Two Porro prisms have to be held at right angles in a microscope's eyepiece housing. Each is 13.8 mm wide and 29 mm long with round ends. Light comes up at (0, 0), crosses to (14, 6) in the upper prism, then to (8, 20) in the lower one, and leaves upward. Both long faces lie in one plane, 2.5 mm above two seats at (8, -7.5) and (19.5, 18.5), each tapped M2 and faced 8 mm round on a ledge that runs out to the wall, 4.4 mm wide at the top and widening downward by 2° a side. During assembly the whole set is shifted up to 0.5 mm any way, until the image stands still, and then screwed down under 5 mm washers. Posts 6 mm thick stand at (-7, 7.3), (16.5, -13.5) and (29.5, 18); the first is hollowed to a radius of 8 mm about (0, 0), as room for the upper prism. The glass weighs 14 g, and stray reflections must be kept down. We need 3,000 a year.

One plate with a pocket in each face fixes both prisms to each other, so only the set as a whole needs adjusting. It is 5 mm aluminium 6061-T6, laser cut, milled and drilled, and anodised black against reflections.

Each pocket is 2.5 mm deep, so the two floors lie in the same plane and the long faces meet where the pockets cross at (14, 6). The pockets are 0.1 mm larger than the prisms, which are cemented in.

A 12 mm opening at (0, 0) lets the light in; it breaks through the plate's edge. A 13.6 mm hole at (8, 20) lets it out. The screw holes are 3 mm for M2 screws, which gives the 0.5 mm of shift each way. The outline keeps 1.5 mm off the nearest post. The upper prism's end stands out past the plate at (0, 0) and keeps 1.1 mm off the hollow in that post, and its side keeps 0.6 mm off the washer at (8, -7.5). The tightest place is the ledge at (19.5, 18.5): the lower prism keeps 0.9 mm off its top, but only 0.5 mm some 10 mm lower, where the draft has widened it. So the shift is just free, with nothing in hand for a ledge cast too wide; the first castings must be measured there.

The part in CadQuery (millimetres):

```python
"""Right shelf. The origin is the housing's pivot, where the light comes up, on the housing's underside; the seats lie at z = 18.5."""

from math import acos, atan2, cos, degrees, hypot, radians, sin
import cadquery as cq

TUBE_AT = (8, 20)
PRISM_W = 14  # nominal; the prisms are 0.2 mm smaller, and their pockets 0.1 mm
PRISM_Z = 21
SHELF_T = 5
SHELF_SCREWS, SHELF_HOLE = [(8, -7.5), (19.5, 18.5)], 3  # the wide holes let the set be shifted until the image stands still as the housing swings


def belt(plane, circles):
    """The outline of a belt that runs anticlockwise round circles (x, y, r)."""
    ways = [degrees(atan2(b[1] - a[1], b[0] - a[0]) - acos((a[2] - b[2]) / hypot(b[0] - a[0], b[1] - a[1]))) for a, b in zip(circles, circles[1:] + circles[:1])]
    outline = plane
    for k, (x, y, r) in enumerate(circles):
        angles = [radians(ways[k - 1] + (ways[k] - ways[k - 1]) % 360 * f) for f in (0, 0.5, 1)]
        start, middle, end = [(x + r * cos(a), y + r * sin(a)) for a in angles]
        outline = outline.lineTo(*start) if k else outline.moveTo(*start)
        outline = outline.threePointArc(middle, end)
    return outline.close()


PORRO_CORNER = ((TUBE_AT[0] + TUBE_AT[1]) / 2, (TUBE_AT[1] - TUBE_AT[0]) / 2)  # the light runs pivot, corner, eyepiece tube
PORRO_H = (hypot(*PORRO_CORNER) + PRISM_W) / 2


def porro(k):
    """The middle of the long face of the upper (0) or the lower (1) erecting prism."""
    a, b = [(0, 0), PORRO_CORNER, TUBE_AT][k:k + 2]
    return cq.Plane(
        origin=((a[0] + b[0]) / 2, (a[1] + b[1]) / 2, PRISM_Z),
        xDir=(b[0] - a[0], b[1] - a[1], 0),
        normal=(0, 0, -1 if k else 1),
    )


SHELF_Z = PRISM_Z - SHELF_T / 2
SHELF_WINDOW = 12
PORRO_SEAT = (2 * PORRO_H - 0.1, PRISM_W - 0.1)
SHELF = [(*SHELF_SCREWS[0], 3), (*PORRO_CORNER, 9), (*SHELF_SCREWS[1], 3), (*TUBE_AT, 9), (-1, 7, 1.5)]

flat = cq.Workplane("XY", origin=(0, 0, SHELF_Z))
window = flat.circle(SHELF_WINDOW / 2).extrude(SHELF_T)
tube = flat.center(*TUBE_AT).circle(PRISM_W / 2 - 0.2).extrude(SHELF_T)
upper_seat = cq.Workplane(porro(0)).slot2D(*PORRO_SEAT).extrude(SHELF_T)
lower_seat = cq.Workplane(porro(1)).slot2D(*PORRO_SEAT).extrude(SHELF_T)
screws = flat.pushPoints(SHELF_SCREWS).circle(SHELF_HOLE / 2).extrude(SHELF_T)

result = (
    belt(flat, SHELF)
    .extrude(SHELF_T)
    .cut(window)
    .cut(tube)
    .cut(upper_seat)
    .cut(lower_seat)
    .cut(screws)
)
```
